A robot charges at 48 V and 25 A through two flat contacts on its roof, onto which a charger presses spring-loaded tips from above. Each contact lies in a plastic block, in a recess of 40.4 x 56.4 mm, 2 mm deep with 6 mm corners, and must stand proud of it. In the recess's middle a 5.5 mm hole leads down through the block for an M5 brass countersunk screw, which is soldered into the contact and carries the current to the cable below. 2,000 a year.

Current passes from the pad into its screw, so the joint between them matters most. The pad is copper, tinned 8 µm thick, which helps the solder take on the brass screw's joint and keeps the face from tarnishing.

At 40 x 56 mm it fills the recess with 0.2 mm of play a side, and the recess stops it turning. It is 4 mm thick: half lies in the recess and half stands above, so the charger's tips meet copper before plastic.

The countersink sets the M5 head flush and leaves about 1 mm of copper below the cone. No head then stands in the tips' way. Laser cutting gives the outline, and one jig operation the countersunk hole.

The part in FreeCAD (millimetres):

```python
"""Charge pad."""

import FreeCAD as App
import Part
from FreeCAD import Vector

CLEAR = {3: 3.4, 4: 4.5, 5: 5.5, 6: 6.6, 10: 11}  # ISO 273 medium
CHARGE_PAD = (40, 56, 4)
CHARGE_PAD_R = 6


def countersink(spot, d, depth):
    """Clearance hole with a seat for an ISO 10642 head, down from a point."""
    down = Vector(0, 0, -1)
    r = CLEAR[d] / 2
    head_r = 1.12 * d
    seat = head_r - r  # 90 degree head
    cone = Part.makeCone(head_r, r, seat, spot, down)
    hole = Part.makeCylinder(r, depth - seat, spot + down * seat, down)
    return cone.fuse(hole)


def slab(size, r):
    length, width, height = size
    box = Part.makeBox(length, width, height, Vector(-length / 2, -width / 2, 0))
    corners = [e for e in box.Edges if e.BoundBox.ZLength > height / 2]
    return box.makeFillet(r, corners)


def make_charge_pad():
    """Tinned copper contact"""
    pad = slab(CHARGE_PAD, CHARGE_PAD_R)
    return pad.cut(countersink(Vector(0, 0, CHARGE_PAD[2]), 5, CHARGE_PAD[2]))


result = make_charge_pad()
Part.show(result)
```
